Chips and oil mist must be kept out of a ball nut, and grease kept in, where a 25 mm shaft with a ball groove leaves each end of it. The groove has 5 mm right-hand lead, a Gothic arch of 1.65 mm radius and a 22.3 mm root diameter; the nut offers a step of 33 mm diameter, 5.5 mm deep, and two M3 cone-point screws, 2.5 mm in from its end face at 0° and 180°, and the groove crosses 0° at 1.5 mm from that face. The part is wound in along the shaft, turned into line from outside and must come out again for replacement; 2,000 are needed each year.

A plain ring would leave the groove open, so the bore carries the thread's own form: a lip that fills the groove for one full turn, 0.1 mm clear of it. The bore over the crest is 25.2 mm, with the same clearance. PA6 will not mark the hardened track if it touches. The ring is turned from tube, and the room for the crest is chased, which leaves the lip standing.

At 32.9 mm diameter and 5 mm thick it drops into the step and sits 0.5 mm below the nut's face. Two conical seats, 2 mm from its outer face, take the screw points and fix it both along and around the axis.

Since the lip's angle must match the groove, the seats only meet the screws in one position. A 1.5 mm pin hole in the outer face turns the ring there. It lies 15° from the second seat and so shows where that seat is.

CAD program (CadQuery, mm):

```python
"""Wiper. Z = 0 is its outer face, 0.5 mm inside the nut's end face; +Z points into the nut."""

import cadquery as cq
from math import cos, radians, sin

LEAD, SHAFT_D = 5, 25
BALL_D = 3.175
BALL_CIRCLE = 25.5
ARCH_R, CONTACT = 1.65, 45  # Gothic arch, square to the helix; a ball bears at this angle once the play is out
ARCH_END = 75  # degrees up from the root; from there a chamfer runs to the crest
END_PLAY = 0.01  # of one nut alone
TRACK_R = BALL_CIRCLE / 2
FIRST_WINDOW = 14
SEAT_D, SEAT_DEPTH = 33, 5.5
WIPER_T, WIPER_GAP = 5, 0.1
SET_FROM_END = 2.5
SET_ANGLES = (0, 180)
SPOT_D, PILOT_D, PILOT_DEPTH = 2.2, 1, 1.5  # seats for the points in the wiper
PIN_D, PIN_DEPTH, PIN_CIRCLE, PIN_ANGLE = 1.5, 2, 29, 165  # hole to turn the wiper by; it marks the second seat
WIPER_D, WIPER_SUNK = SEAT_D - WIPER_GAP, SEAT_DEPTH - WIPER_T
PHASE = FIRST_WINDOW + LEAD / 2
WIPER_PHASE = (PHASE - WIPER_SUNK) % LEAD


def polar(r, angle, z=0):
    return cq.Vector(r * cos(radians(angle)), r * sin(radians(angle)), z)


def arch(angle, gap=0):
    """A point of the Gothic arch, angle degrees up from its root: X deep from the ball circle, Y off the middle."""
    return polar(ARCH_R - gap, angle) - polar(ARCH_R - BALL_D / 2, CONTACT) + cq.Vector(0, END_PLAY / 4, 0)


def groove_turn(side, gap=0):
    """One turn of the ball groove; side is -1 in the shaft and 1 in a nut."""
    root, contact, knee = arch(0, gap), arch(CONTACT, gap), arch(ARCH_END, gap)
    helix = cq.Wire.makeHelix(LEAD, LEAD, TRACK_R)
    return (
        cq.Workplane(cq.Plane(origin=helix.startPoint(), xDir=(side, 0, 0), normal=helix.tangentAt(0)))
        .moveTo(root.x, 0)
        .threePointArc((contact.x, contact.y), (knee.x, knee.y))
        .lineTo(0, knee.x + knee.y)
        .lineTo(0, -knee.x - knee.y)
        .lineTo(knee.x, -knee.y)
        .threePointArc((contact.x, -contact.y), (root.x, 0))
        .close()
        .sweep(helix, isFrenet=True)
    )


def leads(phase, start, end):
    """A place for each turn of a groove that runs right through from start to end."""
    first = start - (start - phase) % LEAD - LEAD
    return [(0, 0, first + k * LEAD) for k in range(int((end - first) / LEAD + 1.5))]


def radial(r, angle, z):
    """A workplane that faces away from the axis."""
    return cq.Workplane(cq.Plane(origin=polar(r, angle, z), xDir=(0, 0, 1), normal=polar(1, angle)))


lip = groove_turn(-1, WIPER_GAP).val()
lips = (
    cq.Workplane("XY")
    .pushPoints(leads(WIPER_PHASE, 0, WIPER_T))
    .eachpoint(lambda place: lip.moved(place))
)
wiper = (
    cq.Workplane("XY")
    .circle(SEAT_D / 2)
    .circle(SHAFT_D / 2 + WIPER_GAP)
    .extrude(4 * LEAD, both=True)
    .union(lips)
    .intersect(cq.Workplane("XY").circle(WIPER_D / 2).extrude(WIPER_T))
)
for angle in SET_ANGLES:
    wiper = (
        wiper.copyWorkplane(radial(WIPER_D / 2, angle, SET_FROM_END - WIPER_SUNK))
        .pushPoints([(0, 0)])
        .cskHole(PILOT_D, SPOT_D, 90, PILOT_DEPTH)
    )
pin_hole = (
    cq.Workplane("XY")
    .pushPoints([polar(PIN_CIRCLE / 2, PIN_ANGLE).toTuple()])
    .circle(PIN_D / 2)
    .extrude(PIN_DEPTH)
)
wiper = wiper.cut(pin_hole)

result = wiper
```
